One long side of a levelling parallelogram in a palletizing robot, this link joins two parallel pivots 750 mm apart, each a 20 mm pin with two sealed bearings 20 x 42 x 12 mm. Measured from the link's middle plane, the lug that holds the lower pin has its face at +17 mm, and the lug at the upper pin has its face at -17 mm. At one end of the travel a round hub of 104 mm radius stands in the link's plane, its centre 134 mm along from the lower pivot and 105 mm to one side of the line between pivots. At the other end a bearing's retaining ring of 90 mm radius has its centre 147 mm back from the upper pivot and 85 mm to the same side, and its screw heads reach up to -6 mm. The link is pushed with up to 7 kN when the arm rests on a stop. The hall is dusty, and 200 are needed a year.

A straight link would run into the hub at one end and the ring's screws at the other, so this one bows away from them by 72 mm and clears each by about 15 mm. The bow turns the push into bending: 7 kN × 72 mm = 504 N·m, or about 85 MPa with the direct load. Ductile iron takes that, and a sand casting gives the curve at no extra cost.

The shank is 46 mm deep in the plane of bending and 22 mm thick. Two long pockets in each flank, 6 mm deep, remove metal near the neutral axis and leave a 10 mm web.

The eyes are 64 mm across and 28 mm wide, which leaves 3 mm to each lug. They are cast solid, then faced and bored 42 mm to a shoulder. The lower eye opens away from its lug on one side, the upper on the other. Six M3 threads around each mouth hold a dust cap.

CAD program (build123d, mm):

```python
"""Rear rod."""

import math
from collections import namedtuple
from functools import cache
from build123d import *

LOWER_ARM = 750
DRAFT = 1.5
STOCK = 3
LEAD_IN = 0.5
PITCH = {3: 0.5, 4: 0.7, 5: 0.8, 6: 1, 8: 1.25, 10: 1.5, 12: 1.75, 16: 2}
TAP_DRILL = {3: 2.5, 4: 3.3, 5: 4.2, 6: 5, 8: 6.8, 10: 8.5, 12: 10.2, 16: 14}
EYE_D = 64
EYE_W = 28
SHANK_T = 22
REAR_ROD_W = 46
REAR_ROD_BOW = 72
POCKET_DEPTH = 6
ROD_BEARING = (20, 42, 12)
X, Y, Z = Vector(1, 0, 0), Vector(0, 1, 0), Vector(0, 0, 1)
CUT = Mode.SUBTRACT
Holes = namedtuple("Holes", "name at out d depth thread sink cone reamed", defaults=(0, None, 0, False))
Seat = namedtuple("Seat", "name at out steps")  # steps: (diameter, depth), from the mouth in
Facing = namedtuple("Facing", "name at out size inside stock", defaults=(0, STOCK + 1))  # size: a diameter, or two sides


def polar(r, angle, about=(0, 0)):
    return about[0] + r * math.cos(math.radians(angle)), about[1] + r * math.sin(math.radians(angle))


def on(at, out):
    across = Y if abs(out.X) > 0.5 else X
    return Plane(Vector(at), x_dir=across - out * across.dot(out), z_dir=out)


def ring(at, out, d, count):
    """A bolt circle that straddles the centre line."""
    return [on(at, out).from_local_coords(polar(d / 2, (k + 0.5) * 360 / count)) for k in range(count)]


def tapped(name, at, out, d, thread, depth=None):
    return Holes(name, [Vector(p) for p in at], out, d, depth or thread + 3 * PITCH[d], thread)


def named(*features):
    return {f.name: f for f in features}


def outline(corners):
    """A face through corners (x, y), or (x, y, radius) where they are rounded."""
    points, ends, edges = [Vector(c[0], c[1]) for c in corners], [], []
    for k, (corner, p) in enumerate(zip(corners, points)):
        a, b = (points[k - 1] - p).normalized(), (points[(k + 1) % len(points)] - p).normalized()
        r, half = (corner[2] if len(corner) > 2 else 0), math.radians(a.get_angle(b)) / 2
        ends.append((p + a * (r / math.tan(half)), p + (a + b).normalized() * (r / math.sin(half) - r), p + b * (r / math.tan(half))) if r else (p, None, p))
    for k, (start, middle, end) in enumerate(ends):
        if middle is not None:
            edges.append(Edge.make_three_point_arc(start, middle, end))
        if (end - ends[(k + 1) % len(ends)][0]).length > 1e-6:
            edges.append(Edge.make_line(end, ends[(k + 1) % len(ends)][0]))
    face = Face(Wire(edges))
    return face if face.normal_at().Z > 0 else outline(corners[::-1])


def oblong(x0, x1, y0, y1, r=0):
    return outline([(x0, y0, r), (x1, y0, r), (x1, y1, r), (x0, y1, r)])


def centred(w, h, r=0, at=(0, 0)):
    return oblong(at[0] - w / 2, at[0] + w / 2, at[1] - h / 2, at[1] + h / 2, r)


def prism(face, z0, z1, plane=Plane.XY, mode=Mode.ADD):
    extrude(plane.offset(z0).location * face, z1 - z0, dir=plane.z_dir, mode=mode)


def turned(profile, plane=Plane.XY, mode=Mode.ADD):
    """Revolves (radius, z) corners about the plane's normal."""
    revolve(plane.location * Plane.XZ.location * outline(profile), Axis(plane.origin, plane.z_dir), mode=mode)


def blend(builder, r):
    """Rounds the inside corner round the boss that was added last."""
    fillet(builder.edges(Select.NEW), r)


def lean(height):
    return abs(height) * math.tan(math.radians(DRAFT))


def barrel(at, r, z0, parting, z1, edge=2):
    """A round cast boss across the parting."""
    turned([(0, z0), (r - lean(z0 - parting), z0, edge), (r, parting), (r - lean(z1 - parting), z1, edge), (0, z1)], Plane((*at, 0)))


def cutter(feature):
    """The half section that a feature takes away, (radius, height over its face)."""
    if isinstance(feature, Facing):
        return [(feature.inside / 2, 0), (feature.size / 2, 0), (feature.size / 2, feature.stock), (feature.inside / 2, feature.stock)]
    if isinstance(feature, Seat):
        steps, mouth = feature.steps, LEAD_IN
    else:
        steps = [feature.sink] if feature.sink else []
        steps += [(feature.d, feature.thread or feature.depth)]
        steps += [(TAP_DRILL[feature.d], feature.depth)] if 0 < feature.thread < feature.depth else []
        mouth = max(feature.cone - feature.d, 0) / 2
    profile, top = [(0, 0)] + ([(steps[0][0] / 2 + mouth, 0)] if mouth else []), mouth
    for d, depth in steps:
        profile, top = profile + [(d / 2, -top), (d / 2, -depth)], depth
    return profile + [(0, -top)]


def machine(features):
    for feature in features.values():
        if isinstance(feature, Holes):
            tool = Solid.revolve(Plane.XZ.location * outline(cutter(feature)), 360, Axis.Z)
            add([on(p, feature.out).location * tool for p in feature.at], mode=CUT)
        elif isinstance(feature, Facing) and isinstance(feature.size, tuple):
            prism(centred(*feature.size), 0, feature.stock, on(feature.at, feature.out), CUT)
        else:
            turned(cutter(feature), on(feature.at, feature.out), CUT)


ROD_CAP_CIRCLE = 52


def rod_eye(name, x, s):
    """s: the side on which the eye takes its bearings and its cap."""
    mouth, back = Vector(x, 0, s * EYE_W / 2), Vector(x, 0, -s * EYE_W / 2)
    return [
        Facing(f"{name} eye, cap face", mouth, s * Z, EYE_D + 2),
        Facing(f"{name} eye, back face", back, -s * Z, EYE_D + 2),
        Seat(f"{name} bearing seat", mouth, s * Z, [(ROD_BEARING[1], 2 * ROD_BEARING[2] + 1)]),
        Seat(f"{name} eye, way for the spacer", back, -s * Z, [(ROD_BEARING[1] - 6, 4)]),
        tapped(f"{name} cap screws", ring(mouth, s * Z, ROD_CAP_CIRCLE, 6), s * Z, 3, 8),
    ]


REAR_ROD = named(*rod_eye("lower", 0, -1), *rod_eye("upper", LOWER_ARM, 1))


def rod_eyes(builder, length):
    for x in (0, length):
        barrel((x, 0), EYE_D / 2, -EYE_W / 2 - STOCK, 0, EYE_W / 2 + STOCK)
        blend(builder, 3)


@cache
def rear_rod_skin():
    r = (LOWER_ARM**2 / 4 + REAR_ROD_BOW**2) / (2 * REAR_ROD_BOW)
    centre, span = (LOWER_ARM / 2, r - REAR_ROD_BOW), math.degrees(math.asin(LOWER_ARM / 2 / r))
    w, t, half = REAR_ROD_W / 2, SHANK_T / 2, REAR_ROD_W / 2 - 10

    def along_bow(section, a0, a1, mode=Mode.ADD):
        revolve(Pos(*centre, 0) * Rot(0, 0, a0 - 90) * Plane.XZ.location * Pos(r, 0) * outline(section), Axis((*centre, 0), Z), a1 - a0, mode=mode)

    with BuildPart() as part:
        along_bow([(w, 0), (w - lean(t), t, 3), (lean(t) - w, t, 3), (-w, 0), (lean(t) - w, -t, 3), (w - lean(t), -t, 3)], -span, span)
        rod_eyes(part, LOWER_ARM)
        for ends in ((4.5 - span, -2.5), (2.5, span - 4.5)):
            for s in (1, -1):
                floor, mouth = s * (t - POCKET_DEPTH), s * (t + 1)
                along_bow([(half, mouth), (half - 1, floor, 3), (1 - half, floor, 3), (-half, mouth)], *ends, CUT)
                for a in ends:
                    turned([(0, mouth), (half - 0.2, mouth), (half - 1.2, floor, 3), (0, floor)], Plane((*polar(r, a - 90, centre), 0)), CUT)
        for a in (2.9 - span, 0, span - 2.9):  # dimples
            turned([(0, t + 1), (9, t + 1), (7, t - 2, 2), (0, t - 2)], Plane((*polar(r, a - 90, centre), 0)), CUT)
    return part.part


@cache
def make_rear_rod():
    with BuildPart() as part:
        add(rear_rod_skin())
        machine(REAR_ROD)
    return part.part


result = make_rear_rod()
```
